Between an M12 steel tie rod and the resistor grids threaded on it there is up to 1 kV, and a tube must insulate the rod over the whole stack. The grids, spacers and end bushes have 17 mm bores and are clamped over a length of 524 mm between two steel washers by springs that press with 2.3 kN, none of which may go through the tube; the outermost live part lies 218 mm from the stack's middle, and ceramic bushes fill the last 44 mm at either end. The grids rise by about 600 K in a ten-second fault, the cabinet is outdoors but roofed, and 480 tubes are needed a year.

Heat rules out ordinary plastic tube beside these grids, so I wind the sleeve from mica paper. Winding gives a long tube with an even wall and needs no mould.

The bore is 12.4 mm, 0.2 mm clear of the rod all round, and the outside is 16 mm, 0.5 mm clear of the grids' bores. It therefore slides in when the stack is built. The wall of 1.8 mm sees 1000 / 1.8 = about 560 V per millimetre.

Its length is 521 mm, 3 mm less than the clamped stack. A sleeve as long as the stack could meet the washers first and carry the springs' force, and the grids would then sit loose. Being short costs no insulation, since the sleeve still runs 42.5 mm past the last live part at each end, inside the ceramic bushes.

The part in CadQuery (millimetres):

```python
"""Rod sleeve. Wound mica paper, cut short so that the rod's whole force goes through the spacers."""

import cadquery as cq

GRIDS = 20
GRID_T = 2.5
END_PLAY = 1.5
SLEEVE_D = 16
SLEEVE_BORE = 12.4
SPACER_L = 20
BUSH_L = 44
GRID_PITCH = GRID_T + SPACER_L
TERMINAL_T = 3
STACK = (GRIDS * GRID_PITCH - SPACER_L) / 2  # half length over the grids
CLAMPED = STACK + TERMINAL_T + BUSH_L  # half length over the end bushes
height = 2 * (CLAMPED - END_PLAY)

result = (
    cq.Workplane("XY")
    .circle(SLEEVE_D / 2)
    .circle(SLEEVE_BORE / 2)
    .extrude(height)
)
```
